This part spreads cleaning water along the scrubbing roller of a floor robot, fed by a dosing pump at up to 1 bar. It lies against the flat front of the roller's hood, which has six 4.5 mm holes in a level row, 64 mm apart, from 150 mm right of the middle to 170 mm left; the hood ends 203 mm either side. The supply is a push-in coupling for quarter-inch (6.35 mm) tube, 48 mm above the row, whose mouth faces right, 152 mm right of the middle, and grips 12 mm of tube. A 5 mm ball closes the far end. Detergent, grit and knocks from litter are normal; the yearly need is 1,500.

One bent tube can be both the spreader and its own inlet, with no joint between them. I take 6.35 mm stainless tube with a 0.7 mm wall: it fits the coupling directly, resists detergent and takes knocks.

The straight run carries six 1.2 mm holes facing the hood's holes, so the water enters toward the roller. Together they open 6.8 mm², against 19 mm² in the 4.95 mm bore. The holes therefore resist the flow more than the tube does, and the far ones get nearly as much as the near ones.

At the right the tube turns back on itself with a 24 mm radius, which gives exactly the 48 mm rise to the coupling and stays inside the hood's width. A 30 mm straight tail leaves more than the 12 mm that the coupling grips. The left end runs 20 mm past the last hole, and its bore is a close seat for the ball.

CAD program (build123d, mm):

```python
"""Drip bar. The origin lies on the axis of the straight run, at the hood's middle; +x is the robot's left, +y is up, and the small holes face -z, toward the hood."""

from math import radians, tan
from build123d import *

DRIP_D = 6.35
DRIP_WALL = 0.7
DRIP_X = (-170, 190)
DRIP_TURN_R = 24
DRIP_TAIL = 30
DRIP_HOLES, DRIP_JET_D = range(-150, 180, 64), 1.2


def slope(angle):
    return tan(radians(angle))


def at_x(x):
    """The plane across the robot's width at x; its coordinates are y and z, and it looks toward +x."""
    return Plane.YZ.offset(x)


def rounds(plane, spots, d, span, draft=0, mode=Mode.ADD):
    """Cylinders square to a plane, from span[0] to span[1]; with draft they widen on that way."""
    height = abs(span[1] - span[0])
    radii = (d / 2, d / 2 + height * slope(draft))[::1 if span[1] > span[0] else -1]
    with Locations([plane.location * Pos(u, v, sum(span) / 2) for u, v in spots]):
        if draft:
            Cone(*radii, height, mode=mode)
        else:
            Cylinder(d / 2, height, mode=mode)


def holes(plane, spots, d, span=(-7, 7), draft=0):
    rounds(plane, spots, d, span, draft, Mode.SUBTRACT)


(right, left), turn = DRIP_X, 2 * DRIP_TURN_R
with BuildPart() as part:
    with BuildLine():
        Line((left, 0), (right, 0))
        ThreePointArc((right, 0), (right - DRIP_TURN_R, DRIP_TURN_R), (right, turn))
        Line((right, turn), (right + DRIP_TAIL, turn))
    with BuildSketch(at_x(left)):
        Circle(DRIP_D / 2)
        Circle(DRIP_D / 2 - DRIP_WALL, mode=Mode.SUBTRACT)
    sweep()
    holes(Plane.XY, [(x, 0) for x in DRIP_HOLES], DRIP_JET_D, (-DRIP_D, 0))

result = part.part
```
